- Upper half of a compact underwater camera drone's flooded hull. Datum, mm: x to port, y aft of the nose, z above the seam; positions are x/y.
- Lower half: twelve 2.9 screws at ±44.5/31, ±62/92, ±53/124, ±74/158, ±64/189, ±16.5/235, meeting at z 8.
- Vertical thruster ducts, bore 32.6, at ±38/54 and 0/205, top z 14.5; two screws each, 22 from the axis, on lines at 32° (port), 148° and 40° to x.
- Rear ducts: screws ±64/207, ±21/226, z 1; they leave through the tail face at x ±23 to ±63.4, up to z 19.
- Sealed housing, 74 across: lugs ±41.5/88, ±41.5/157, z 1.6. In a fall it pushes 520 N aft, partly through a plate ending at y 181.7, notched at x ±21.
- Top cover: screws 0/41, ±27/108, ±28/152, 0/234.
- Tether socket, 18 across, y 245.4: 100 N aft or up.
- Nose piece ahead of y 7–17, with 3.1 holes for pegs at ±30/21; lamps at x ±31.5; fin pegs ±65.2/79, ±60/133.5.
- Sun, salt water; 20,000 yearly.

The shell carries everything inside the vehicle, yet it holds no pressure, so a 2.2 mm wall with ribs is enough. The top cover is let in by 1 mm, which leaves 1.2 mm under it. I choose ASA because it stands sun, and moulding because one tool can then form the skin and every boss.

All the mounting bosses hang from the roof and point at the seam, so the inner parts go in from one side. The housing's posts are 27 to 29 mm long and would bend in a fall, so ribs brace them fore and aft and across. Two more gussets stand behind the notched plate and share the 520 N.

For the tether, a 1.2 mm gusset on each side runs from the socket's flange, with a tie to the nearest screw boss. The pull then reaches a screw instead of bending the tail face.

Over each front duct I leave three bars, 2.2 mm wide with 6.6 mm between them. Water passes and fingers don't. The slots in the tail face are blind here, and a slide in the tool forms them.

The model, in build123d:

```python
"""Upper shell."""

import math
from functools import cache
from build123d import *

WALL = 2.2
DRAFT = 0.7
SKY = 48
DECK = [(-5, 18.3, 3), (60, 30.8, 26), (125, 38, 24), (190, 33.6, 27), (255, 21.4, 25)]
SHOULDER_Z = 20
FLANK = [((39.5, -6), (27, -6)), ((52.5, 18), (41.5, 18)), ((64, 42), (54.5, 42)), ((72.3, 69), (66, 69)), ((75.3, 96), (75.1, 96))]
WAIST = ((94, 134), (86, 134))
QUARTER = [WAIST, ((87, 167), (78.6, 167)), ((78, 200), (68.6, 200)), ((67, 233.4), (55.8, 235))]
TAIL = [QUARTER[-1], ((45, 239.7), (38, 239.3)), ((22, 244.8), (19, 243.1)), ((0, 246.5), (0, 244.5))]
NOSE_SEAM = [(0, 11.8), (21, 13.2), (41.5, 17.4), (56, 7)]
SEAM_GAP = 0.15
SHOULDER_R = 3
SCOOP = [(75.8, 88), (75.7, 99), (73.4, 114), (68.3, 130), (60, 146)]
MOUTH_Y, MOUTH_LIP = 132, [(90.2, -1), (96, -1), (96, 30), (79, 30)]  # the lip's outline is x, z
COVER = [(24, 5, 4, 25.3), (47, 14.7, 11.6, 31.9), (70, 24, 18.8, 38.2), (93, 32.5, 25.2, 43), (116, 40.6, 31.2, 45.6), (134, 44, 33, 46),
         (155, 42, 31.3, 44.9), (178, 38.2, 28, 41.3), (201, 33.6, 23.5, 36.2), (224, 28.3, 17.5, 30.2), (248, 22.3, 11, 23.7)]
COVER_TIP = 27.5
COVER_SINK = 1.0
COVER_SCREWS = [(0, 41, 23), (27, 108, 34), (-27, 108, 34), (28, 152, 34), (-28, 152, 34), (0, 234, 19)]  # x, y and the seat's height
HATCH = [(13, 64), (21.5, 80), (21.5, 175), (12, 183)]  # opening under each cover
GRILLE_TURN, BAR_PITCH, BAR_W, BAR_H = 22, 8.8, 2.2, 2
VENT_ROWS, VENT, LANE, LANE_DEPTH = (22.3, 29), (5.6, 1.7), (-18, 33), 0.3
TAIL_SLOTS = [[(2.3, 14.2), (8.3, 14.2), (8.3, 18.6), (2.3, 18.6)], [(12, 14.2), (17, 14.2), (20.3, 16.6), (19.6, 18.2), (12, 18.6)]]
OUTLET = [(63.4, 0), (55.7, 15.5), (36.5, 19), (23.3, 10.8), (23, 0)]  # x, z of the rear duct's end in the tail face
INTAKE_FIN = [(61.4, 35.5), (75, 70), (85.6, 102), (93.4, 131.8)]
INTAKE_T = 2.4
INTAKE_PEGS = [(65.2, 79), (60, 133.5)]
TAIL_SCREW = (16.5, 235)  # one on each side of the tether socket
SHELL_SCREWS = [(44.5, 31), (62, 92), (53, 124), (74, 158), (64, 189), TAIL_SCREW]
SHELL_JOINT_Z = 8
NOSE_PEG, TONGUE_Z = (30, 21), 15.2
SOCKET_Y, SOCKET_D, SOCKET_NECK, SOCKET_GRIP = 245.4, 18, 16.6, 3
TAIL_GUSSET = [(217, 14.8), (224, 14.8), (236, 9.3), (SOCKET_Y - SOCKET_GRIP + 0.15, 9.3), (SOCKET_Y - SOCKET_GRIP + 0.15, 0.2), (250, 0.2), (250, SKY), (217, SKY)]  # y, z
FRONT_LIFT = (38, 54)
REAR_LIFT = (0, 205)
BORE_R = 16
DUCT_L = 29
EAR_R, EAR_T, FRONT_EAR_TURN, REAR_EAR_TURN = 22, 2, 212, 220
DRIVE_EARS = [(64, 207), (21, 226)]
LAMP_X = 31.5
LAMP_Y = 12.2
LAMP_L = 14
LAMP_TAIL_R = 4
MOUTH_AT = 169
BARREL_R = 37
LUG_X, LUG_YS, LUG_T = 41.5, (88, 157), 3.2
LUG_RIBS = [[(78.8, SKY), (79.2, 9), (86, 2.4), (90, 2.4), (93, 5.5), (93.5, SKY)],
            [(152, SKY), (152.5, 5), (155, 2.4), (159, 2.4), (162.3, 6), (162.5, 18.2), (166, 18.2), (178, 30), (178.2, SKY)]]  # y, z
CAP_T = 3.6
PORT_BOSS = 1.4
PLUG_HEAD = 5.5
KEEPER_T = 2
KEEPER_SEAT = (21, 26)
CAP_BACK = MOUTH_AT + CAP_T
PLUG_SEAT = CAP_BACK + PORT_BOSS
KEEPER_Y = PLUG_SEAT + PLUG_HEAD + 0.15
PILOT_22 = 0.85
CLEAR_22 = 1.2
PILOT_29 = 1.12
SIDES = (1, -1)


def lean(height, draft=DRAFT):
    return abs(height) * math.tan(math.radians(draft))


def along_y(y, x=0, z=0):
    """A plane across the hull whose normal points aft; its own y points down."""
    return Plane((x, y, z), x_dir=(1, 0, 0), z_dir=(0, 1, 0))


def post(x, y, r, z0, z1, draft=DRAFT, at=Plane.XY):
    """A boss or core pin of radius r at z0, which widens toward z1 by its draft."""
    plane = Plane(at.from_local_coords((x, y, z0)), x_dir=at.x_dir, z_dir=at.z_dir * math.copysign(1, z1 - z0))
    grow = math.copysign(lean(z1 - z0, draft), draft)
    return Solid.make_cone(r, r + grow, abs(z1 - z0), plane) if draft else Solid.make_cylinder(r, abs(z1 - z0), plane)


def chain(runs, z=0):
    """A closed wire through runs of points: two make a line, more a spline. Lines join the runs."""
    runs = [[Vector(*p, z) for p in run] for run in runs]
    edges = []
    for run, after in zip(runs, runs[1:] + runs[:1]):
        if len(run) > 1:
            edges.append(Edge.make_line(*run) if len(run) == 2 else Edge.make_spline(run, parameters=list(range(len(run)))))
        if (run[-1] - after[0]).length > 1e-6:
            edges.append(Edge.make_line(run[-1], after[0]))
    return Wire(edges)


def grown(runs, by):
    """The same outline, further out by so much."""
    ring = list(dict.fromkeys(p for run in runs for p in run))
    way = math.copysign(1, sum(a[0] * b[1] - a[1] * b[0] for a, b in zip(ring, ring[1:] + ring[:1])))
    moved = {}
    for a, p, b in zip(ring[-1:] + ring, ring, ring[1:] + ring[:1]):
        u, v = (Vector(p) - Vector(a)).normalized(), (Vector(b) - Vector(p)).normalized()
        step = (u + v) * (way * by / (1 + u.dot(v)))
        moved[p] = (p[0] + step.Y, p[1] - step.X)
    return [[moved[p] for p in run] for run in runs]


def prism(outline, z0, z1, draft=DRAFT, grow=0.0, at=Plane.XY):
    """An outline (corners, or runs of points) at z0, which widens toward z1 by its draft."""
    runs = [p if isinstance(p, list) else [p] for p in outline]
    if not draft:
        return Solid.extrude(at * Face(chain(grown(runs, grow), z0)), at.z_dir * (z1 - z0))
    top = grow + math.copysign(lean(z1 - z0, draft), draft)
    return Solid.make_loft([at * chain(grown(runs, grow), z0), at * chain(grown(runs, top), z1)], ruled=True)


def rect(x0, x1, y0, y1):
    return [(x0, y0), (x1, y0), (x1, y1), (x0, y1)]


def pad(w, h, r, z0, z1, draft=DRAFT, x=0, y=0, at=Plane.XY):
    """A rounded rectangle at z0, which widens toward z1 by its draft."""
    wires = []
    for z, g in ((z0, 0), (z1, math.copysign(lean(z1 - z0, draft), draft))):
        wire = Wire.make_rect(w + 2 * g, h + 2 * g)
        wires.append(at * (Pos(x, y, z) * wire.fillet_2d(r + g, wire.vertices())))
    return Solid.make_loft(wires, ruled=True) if draft else Solid.extrude(Face(wires[0]), at.z_dir * (z1 - z0))


def turned(profile, at=Plane.XY):
    """A profile of (r, z), corners or runs of points, revolved about z."""
    return at * Solid.revolve(Plane.XZ * Face(chain([p if isinstance(p, list) else [p] for p in profile])), 360, Axis.Z)


def flipped(points):
    """The same points on the other side of x = 0, in the opposite order."""
    return [(-x, y) for x, y in points[::-1]]


def both(*solids):
    """Port solids and their starboard mirror images."""
    return [*solids, *(s.mirror(Plane.YZ) for s in solids)]


def polar(r, angle, x=0, y=0):
    return x + r * math.cos(math.radians(angle)), y + r * math.sin(math.radians(angle))


def crown_z(rows, x, y):
    """The height of a crowned face over a point."""
    weights = [math.prod((y - b[0]) / (a[0] - b[0]) for b in rows if b is not a) for a in rows]
    return sum(w * (top - fall * (x / 100) ** 2) for w, (_, top, fall) in zip(weights, rows))


def arch(y, half, top, fall):
    """A parabola across x."""
    drop = fall * (half / 100) ** 2
    return Edge.make_bezier((half, y, top - drop), (0, y, top + drop), (-half, y, top - drop))


def vault(rows, lift=0.0, half=100, floor=-70):
    """All that lies under a crowned face."""
    wires = []
    for y, top, fall in rows:
        edge = arch(y, half, top + lift, fall)
        wires.append(Wire([edge, *Wire.make_polygon([edge @ 1, (-half, y, floor), (half, y, floor), edge @ 0], close=False).edges()]))
    return Solid.make_loft(wires)


@cache
def deck(lift=0.0):
    return vault(DECK, lift)


@cache
def sides(wall=0.0):
    """The hull's plan from the seam upward, with its leaning flanks and tail."""
    def level(z):
        def spot(row, dx, dy):
            return tuple(a + (b - a) * z / SHOULDER_Z - d for a, b, d in zip(*row, (dx, dy)))
        flank = [spot(row, 1.12 * wall, 0) for row in FLANK]
        quarter = [spot(row, 1.12 * wall, 0.7 * wall * (row == TAIL[0])) for row in QUARTER]
        tail = [quarter[-1], *(spot(row, 0, 1.02 * wall) for row in TAIL[1:])]
        return chain([flank, quarter, tail + flipped(tail)[1:], flipped(quarter), flipped(flank)], z)
    return Solid.make_loft([level(0), level(SKY - 5)], ruled=True)


@cache
def half_hull(wall=0.0):
    hull = (sides(wall) & deck(-wall)).solid()
    shoulders = [e for e in hull.edges() if (e @ 0).Z > 5 and (e @ 1).Z > 5 and abs((e @ 0.5).X) > 25]
    return hull if wall else hull.fillet(SHOULDER_R, shoulders)


def nose_zone(gap):
    """All that lies ahead of the seam between nose and shells."""
    *bow, corner = NOSE_SEAM
    return prism([flipped(bow)[:-1] + bow, corner, (corner[0], -20), (-corner[0], -20), (-corner[0], corner[1])], -SKY, SKY, 0, gap)


def cover_plan(grow=0.0, z0=10):
    edge = [(6.4, COVER_TIP + 0.8)] + [(half, y) for y, half, *_ in COVER[1:]]
    return prism([edge, flipped(edge), [flipped(edge)[-1], (0, COVER_TIP), edge[0]]], z0, SKY + 2, 0, grow)


def grille_frame(side=1):
    return Plane((side * FRONT_LIFT[0], FRONT_LIFT[1], 0)).rotated((0, 0, -side * GRILLE_TURN))


def intake_outline():
    return [INTAKE_FIN, (89, MOUTH_Y - 0.2), (83, 148), (61, 148), (57, 137), (57, 131), (66, 124), (70.5, 100), (68.5, 86), (61.5, 82), (61.5, 75), (65.5, 68), (59, 37)]


def outlet_outline(inset=0.0):
    """The tail outlet of the port thruster, in a plane across the hull."""
    ring = OUTLET + [(x, -z) for x, z in OUTLET[-2:0:-1]]
    return [run[0] for run in grown([[p] for p in ring], -inset)]


def lift_axes():
    """Place and ear direction of the three vertical thrusters."""
    return [(*FRONT_LIFT, FRONT_EAR_TURN), (-FRONT_LIFT[0], FRONT_LIFT[1], 180 - FRONT_EAR_TURN), (*REAR_LIFT, REAR_EAR_TURN)]


def mirrored(spots):
    return [(side * x, y) for x, y in spots for side in SIDES]


def socket_room():
    return turned([(0, 230), (SOCKET_NECK / 2 + 0.1, 230), (SOCKET_NECK / 2 + 0.1, SOCKET_Y), (SOCKET_D / 2 + 0.15, SOCKET_Y), (SOCKET_D / 2 + 0.15, 252), (0, 252)], along_y(0))


def seam_notches():
    """What the two shells leave free between them: the intake fins, the tail outlets and the socket."""
    return [*both(prism(intake_outline(), -1, INTAKE_T / 2 + 0.05, 0, 0.12), prism(outlet_outline(-0.12), 226, 250, 0, at=along_y(0))), socket_room()]


def tail_slot_tools(through):
    """Four slots in the tail face: they drain the lower shell and are blind in the upper one."""
    tools = []
    for slot in TAIL_SLOTS:
        x = sum(p[0] for p in slot) / len(slot)
        face_y = TAIL[-1][1][1] + 0.4 - x * x / 260
        plane = Plane((0, face_y - (WALL + 1.2 if through else 0.6), 0), x_dir=(1, 0, 0), z_dir=(0, 1, 0))
        with BuildSketch() as shape:
            Polygon(*[(u, -v) for u, v in slot], align=None)
            fillet(shape.vertices(), 0.9)
        tools.append(Solid.extrude(plane * shape.face(), Vector(0, 12, 0)))
    return both(*tools)


def web(profile, x, t):
    """A rib that stands fore and aft under the deck; its profile is (y, z), and it is t thick at its lowest edge."""
    return prism(profile, x - t, x + t, 0, at=Plane.YZ) & prism(rect(x - t / 2, x + t / 2, 0, 255), min(z for _, z in profile), SKY, 0.55)


def keeper_gusset():
    """Stands in a notch of the plate behind the housing and aft of it, and so helps to stop the housing in a fall on the tail."""
    (x, z), back = KEEPER_SEAT, KEEPER_Y + KEEPER_T + 0.15
    return web([(KEEPER_Y, SKY), (KEEPER_Y, z), (back, z), (back, z - 2.8), (back + 0.7, z - 3.5), (back + 3, z - 3.5), (back + 12, z + 5), (back + 12, SKY)], x, 1.3)


def shell_blank(fittings, holes, through_slots):
    """What the upper and the lower shell have in common, with the fittings and holes of one of them."""
    collar_z = DUCT_L / 2 + 0.1
    with BuildPart() as room:
        add(sides(WALL))
        add(both(prism([(74.6, 95), (110, 95), (110, MOUTH_Y), (70, MOUTH_Y), (74.6, 104)], 0, SKY - 5, 0)))
        # Intake: the scoop's wall, and the lip of its mouth
        add(both(prism([SCOOP, [(x - 1.8, y - 0.4) for x, y in SCOOP[::-1]]], -1, SKY, 0.6)), mode=Mode.SUBTRACT)
        add(both(prism(MOUTH_LIP, -MOUTH_Y - 1.9, -MOUTH_Y + 0.3, 0, at=Plane.XZ)), mode=Mode.SUBTRACT)
        # Duct collars, lamp saddles, pegs for the nose, and gussets that take the tether's pull from the socket's flange to the tail screws
        add([post(x, y, BORE_R + 1.7, collar_z, SKY) for x, y, _ in lift_axes()], mode=Mode.SUBTRACT)
        saddle = prism(rect(LAMP_X - 7, LAMP_X + 7, LAMP_Y + LAMP_L + 0.3, LAMP_Y + LAMP_L + 1.4), 0.2, SKY, 0.55)
        add(both(saddle - post(LAMP_X, 0, LAMP_TAIL_R + 0.1, 20, 35, 0, along_y(0))), mode=Mode.SUBTRACT)
        gusset = prism(TAIL_GUSSET, 5, 15, 0, at=Plane.YZ) & prism(rect(9.5, 10.7, 210, 255), 0, SKY, 0.55)
        tie = prism(rect(10.1, TAIL_SCREW[0], TAIL_SCREW[1] - 0.6, TAIL_SCREW[1] + 0.6), SHELL_JOINT_Z + 3, SKY, 0.55)
        add(both(post(*NOSE_PEG, 1.4, TONGUE_Z - 2, SKY), gusset, tie), mode=Mode.SUBTRACT)
        add(both(keeper_gusset()), mode=Mode.SUBTRACT)
        # Stiffening ribs on the quarters
        for y, x in ((146, 84), (174, 77), (197, 71), (217, 66)):
            add(both(prism(rect(x, 100, y - 0.5, y + 0.5), 1.5, SKY, 0.55)), mode=Mode.SUBTRACT)
        add([post(x, y, 4, z - 1.8, SKY) for x, y, z in COVER_SCREWS] + fittings, mode=Mode.SUBTRACT)
        add(deck(-WALL), mode=Mode.INTERSECT)
    with BuildPart() as bores:
        add([post(x, y, BORE_R + 0.2, collar_z - 1, SKY, -DRAFT) for x, y, _ in lift_axes()])
        bars = [prism(rect(k * BAR_PITCH - BAR_W / 2, k * BAR_PITCH + BAR_W / 2, -20, 20), 15, SKY, 0, at=grille_frame(s)) for k in (-1, 0, 1) for s in SIDES]
        add(Compound(bars) - deck(-BAR_H), mode=Mode.SUBTRACT)
    with BuildPart() as shell:
        add(half_hull())
        add(room.part, mode=Mode.SUBTRACT)
        add(nose_zone(SEAM_GAP), mode=Mode.SUBTRACT)
        add(cover_plan(SEAM_GAP) - deck(-COVER_SINK), mode=Mode.SUBTRACT)
        add(prism(HATCH + flipped(HATCH), 22, SKY, 0), mode=Mode.SUBTRACT)
        add(bores.part, mode=Mode.SUBTRACT)
        # Four shallow lanes between the bars, with two rows of vents behind each grille; the outermost pair is blind
        half = (BAR_PITCH - BAR_W) / 2 - 0.05
        lanes = [prism(rect(k * BAR_PITCH - half, k * BAR_PITCH + half, *LANE), 15, SKY, 0, at=grille_frame(side)) for k in (-1.5, -0.5, 0.5, 1.5) for side in SIDES]
        add(Compound(lanes) - deck(-LANE_DEPTH), mode=Mode.SUBTRACT)
        vents = {k: [pad(*VENT, 0.4, 2, SKY, 0, side * k * BAR_PITCH, v, grille_frame(side)) for v in VENT_ROWS for side in SIDES] for k in (-1.5, -0.5, 0.5, 1.5)}
        add(Compound(vents.pop(1.5)) - deck(-0.9), mode=Mode.SUBTRACT)
        add([vent for column in vents.values() for vent in column], mode=Mode.SUBTRACT)
        add(seam_notches() + tail_slot_tools(through_slots), mode=Mode.SUBTRACT)
        add([cover_cup(x, y, z) for x, y, z in COVER_SCREWS] + holes, mode=Mode.SUBTRACT)
    return shell.part


def cover_cup(x, y, z):
    """The seat of one of the cover's bosses, with its screw hole."""
    return turned([(0, z - 3), (CLEAR_22, z - 3), (CLEAR_22, z), (2.6, z), (2.6 + lean(SKY - z), SKY), (0, SKY)], Plane((x, y, 0)))


def carrier_bosses():
    """Where thrusters and housing are screwed to the upper shell: x, y, the boss's end, and the depth of its hole."""
    lifts = [(*polar(EAR_R, turn + half, x, y), DUCT_L / 2, 6) for x, y, turn in lift_axes() for half in (0, 180)]
    return lifts + [(x, y, EAR_T / 2, 6) for x, y in mirrored(DRIVE_EARS)] + [(x, y, LUG_T / 2, 8) for x, y in mirrored([(LUG_X, y) for y in LUG_YS])]


@cache
def make_upper_shell():
    # Bosses for the shell screws, thrusters and housing
    fittings = [post(x, y, 2.8, SHELL_JOINT_Z, SKY, 0.55) for x, y in mirrored(SHELL_SCREWS)]
    fittings += [post(x, y, 2.2, z, SKY, 0.55) for x, y, z, _ in carrier_bosses()]
    fittings += both(*(prism(rect(24, LUG_X, y - 0.5, y + 0.5), 6, SKY, 0.55) - post(0, 0, BARREL_R + 0.3, y - 3, y + 3, 0, along_y(0)) for y in LUG_YS))
    fittings += both(*(web(rib, LUG_X, 1.1) for rib in LUG_RIBS))
    fittings += [prism(rect(BORE_R + 1, EAR_R, -0.5, 0.5), DUCT_L / 2 + 0.5, SKY, 0.55, at=Plane((x, y, 0)).rotated((0, 0, turn + half))) for x, y, turn in lift_axes() for half in (0, 180)]
    fittings += both(*(post(x, y, 1.5, 0, SKY, 0.55) for x, y in INTAKE_PEGS))
    holes = [post(x, y, PILOT_29 + 0.03, SHELL_JOINT_Z, min(crown_z(DECK, x, y) - WALL, SHELL_JOINT_Z + 14), -0.55) for x, y in mirrored(SHELL_SCREWS)]
    holes += [post(x, y, PILOT_22 + 0.03, z, z + depth, -0.55) for x, y, z, depth in carrier_bosses()]
    with BuildPart() as shell:
        add(shell_blank(fittings, holes, through_slots=False))
        add(both(*(post(x, y, 1.1, -INTAKE_T / 2, 2) for x, y in INTAKE_PEGS)))
    return shell.part


result = make_upper_shell()
```
